- Three of these, stacked, insulate the sides and rear of a cooled tube bay in a benchtop robot.
- Measure from the bay's underside (z = 0), its middle (x = 0) and its front end (y = 0).
- The bay is a block 64 mm wide, 334 long and 74 high. Its lower 28 mm are aluminium at about 4 °C, the rest plastic.
- A drawer with tubes leaves through the front end, which must stay open. The tubes' rims stand at z = 57.
- The stack rests on foam that reaches from x = -76 to 45 and back to y = 354.
- A sheet cover surrounds everything: inside faces at x = -98.5 and 46.5, y = -1.5 and 508.5, and z = 74.5.
- Air round the bay may be at 30 °C and damp. No load but its own weight.
- Yearly need: 900 pieces.

The piece is a U of 20 mm foam that drops over the bay from above and leaves the front free for the drawer. Three make a wall 60 mm high, which ends 3 mm above the tubes' rims.

On the right there are only 14.5 mm between bay and cover. The legs are 12.8 mm thick, with 0.2 mm play at the bay and 1.5 mm at the cover. The left leg is the same, so a piece fits either way up. Behind the bay there is more room, and the foam is 19.8 mm thick there.

Taking 0.04 W/(m K), the aluminium's sides and rear, 732 x 28 mm, gain about 0.04 x 0.0205 x 26 / 0.0128 = 1.7 W.

A laser cuts the flat outline from sheet. Stacking three layers gives the height without carving a thick block.

The model, in OpenSCAD:

```openscad
// Wall foam. The bay is called the bed here, and its front end lies at y = -196, not at 0.

$fn = 96;

bed_half = 32;
rack_ends = [-200, 130];
bed_ends = [rack_ends[0] + 4, rack_ends[1] + 8];
foam_left = -45;
foam_right = 45;
foam_ends = [rack_ends[0] + 5, rack_ends[1] + 28];
foam_height = 20;
corner_r = 2;
bed_gap = 0.2;
eps = 0.01;

module rect(a0, a1, b0, b1, r = 0, grow = 0) {
    translate([a0 - grow, b0 - grow])
        if (r > 0)
            offset(r = r)
                translate([r, r])
                    square([a1 - a0 + 2 * (grow - r), b1 - b0 + 2 * (grow - r)]);
        else
            square([a1 - a0 + 2 * grow, b1 - b0 + 2 * grow]);
}

module foam_outline(left = foam_left) {
    rect(left, foam_right, foam_ends[0], foam_ends[1], corner_r);
}

difference() {
    linear_extrude(foam_height)
        foam_outline();

    // The bed's opening runs out through the front edge
    translate([0, 0, -eps])
        linear_extrude(foam_height + 2 * eps)
            rect(-bed_half, bed_half, bed_ends[0], bed_ends[1], grow = bed_gap);
}
```
